Fitted by hand, this wheel shakes a toy robot: at 7,000 rpm it must give about 1.5 N of unbalance, using an M2 × 5 screw and a lock nut, 4 mm across flats and 2.8 high, together about 0.4 g. Measured forward from the motor's front face, the plain 2 mm shaft ends at 10 mm and the motor's bearing boss at 1.7; a hood leaves a radius of 13 from 3.4 to 12.5, and the plate above, 7.95 to 10.95 from the axis, has a window from 4.7 to 12, 16.2 wide on top and 21.2 underneath, through which only a smooth rim may rise. We build 30,000 a year.

The force sets the unbalance: 1.5 N / (733 rad/s)² = 2.8 g mm. Screw, nut and their cup weigh about 0.43 g, so they sit 6.5 mm from the axis.

- The disc is 24 mm across, which leaves 1 mm to the hood and lifts its rounded rim 1.05 mm above the plate.
- It is moulded in acetal, which is tough and gives a little on the shaft.
- The bore has three narrow ribs, each crushed by 0.1 mm. They grip over the mould's scatter with a push by hand, where a plain bore would be loose or too tight.
- The bore is closed in front. The shaft's end stops there and sets the wheel in the window without measuring.
- A round cup with a hexagon inside holds the nut, so no spanner is needed.
- Thin ribs behind brace the 1.6 mm disc to the hub. Two small holes lie at 9.3 mm radius.

The part in CadQuery (millimetres):

```python
"""Flywheel. Front face on z = 0, which lies 9.5 forward of the motor's front face; +z points forward, hub toward -z, the weight on +x."""

from math import cos, radians, tan
import cadquery as cq

DRAFT = 1  # degrees, on moulded walls
WALL = 1.2  # of the small mouldings
ROOT_R = 0.4  # in inside corners
LEAD_IN = 0.3  # chamfer at the mouth of a hole
WEIGHT_D = 2
NUT_FLATS = 4
SHAFT_D = 2
SHAFT_OUT = 10
MOTOR_X = -17.5  # the can's front
FLYWHEEL_X, FLYWHEEL_D, FLYWHEEL_T, FLYWHEEL_EDGE_R = -27, 24, 1.6, 0.3  # FLYWHEEL_X: its front face
FLYWHEEL_HOLE_R, FLYWHEEL_HOLES = 9.3, (2, 1)
HUB_D, HUB_L, HUB_BORE, HUB_RIBS, HUB_RIB_W = 5, 5, 2.3, 3, 0.4
HUB_GRIP = 0.1  # the 2 mm shaft crushes each rib of the bore by so much
HUB_FLOOR = FLYWHEEL_X - MOTOR_X + SHAFT_OUT  # the shaft's end stops here, which sets the flywheel in its window
SPOKE_T, SPOKE_END = 1, 9.5
WEIGHT_R = 6.5  # 2.8 g mm of unbalance; screw and nut stay 2.4 under the plate's top, their round cup 1.1
NUT_SEAT, NUT_CUP_D, NUT_CUP_H, NUT_PLAY = 1.2, 6.6, 1.3, 0.15


def lean(height, angle=DRAFT):
    return height * tan(radians(angle))


def post(d, height, angle=DRAFT):
    """A drafted round post, d across at its root on z = 0; a negative height hangs down."""
    way = cq.Vector(0, 0, 1 if height > 0 else -1)
    cone = cq.Solid.makeCone(d / 2, d / 2 - lean(abs(height), angle), abs(height), cq.Vector(0, 0, 0), way)
    return cq.Workplane(obj=cone)


def mouth(d, way):
    """The lead-in of a hole of diameter d that starts on z = 0 and runs up (1) or down (-1)."""
    return post(d + 2 * LEAD_IN, way * 2 * LEAD_IN, 45)


# plate and hub, with a radius at the hub's root
wheel = (
    post(FLYWHEEL_D, -FLYWHEEL_T)
    .edges("%CIRCLE")
    .fillet(FLYWHEEL_EDGE_R)
    .union(post(HUB_D, FLYWHEEL_T - HUB_L).translate((0, 0, -FLYWHEEL_T)))
    .edges("%CIRCLE")
    .filter(lambda e: abs(e.radius() - HUB_D / 2) < 1e-3)
    .fillet(ROOT_R)
)

spokes = (
    cq.Workplane("XZ")
    .polyline([
        (-SPOKE_END, -FLYWHEEL_T),
        (-HUB_D / 2 + LEAD_IN, LEAD_IN - HUB_L),
        (HUB_D / 2 - LEAD_IN, LEAD_IN - HUB_L),
        (SPOKE_END, -FLYWHEEL_T),
    ])
    .close()
    .extrude(SPOKE_T / 2, both=True)
)
for angle in (45, 135):
    wheel = wheel.union(spokes.rotate((0, 0, 0), (0, 0, 1), angle))
wheel = wheel.union(post(HUB_D, HUB_FLOOR + WALL))

# round cup, whose hexagon keeps the nut from turning
wheel = wheel.union(post(NUT_CUP_D, -NUT_CUP_H).translate((WEIGHT_R, 0, -FLYWHEEL_T)))
nut = (
    cq.Workplane("XY")
    .transformed(offset=(WEIGHT_R, 0, -NUT_SEAT), rotate=(0, 0, 30))
    .polygon(6, (NUT_FLATS + NUT_PLAY) / cos(radians(30)))
    .extrude(NUT_SEAT - FLYWHEEL_T - NUT_CUP_H)
)
wheel = wheel.cut(nut)

# ribbed bore for the shaft
floor = cq.Workplane("XY", origin=(0, 0, HUB_FLOOR))
depth = HUB_FLOOR + HUB_L
ribs = (
    cq.Workplane("XY", origin=(0, 0, HUB_FLOOR))
    .polarArray(HUB_BORE / 2, 0, 360, HUB_RIBS)
    .rect(HUB_BORE / 2, HUB_RIB_W)
    .extrude(-depth)
)
core = cq.Workplane("XY", origin=(0, 0, HUB_FLOOR)).circle(SHAFT_D / 2 - HUB_GRIP).extrude(-depth)
bore = floor.circle(HUB_BORE / 2).extrude(-depth).cut(ribs).union(core)
wheel = wheel.cut(bore).cut(mouth(HUB_BORE, 1).translate((0, 0, -HUB_L)))

for place, d in (((WEIGHT_R, 0), WEIGHT_D + 0.2), ((0, FLYWHEEL_HOLE_R), FLYWHEEL_HOLES[0]), ((0, -FLYWHEEL_HOLE_R), FLYWHEEL_HOLES[1])):
    wheel = wheel.cut(cq.Workplane("XY").center(*place).circle(d / 2).extrude(HUB_L, both=True))

result = wheel
```
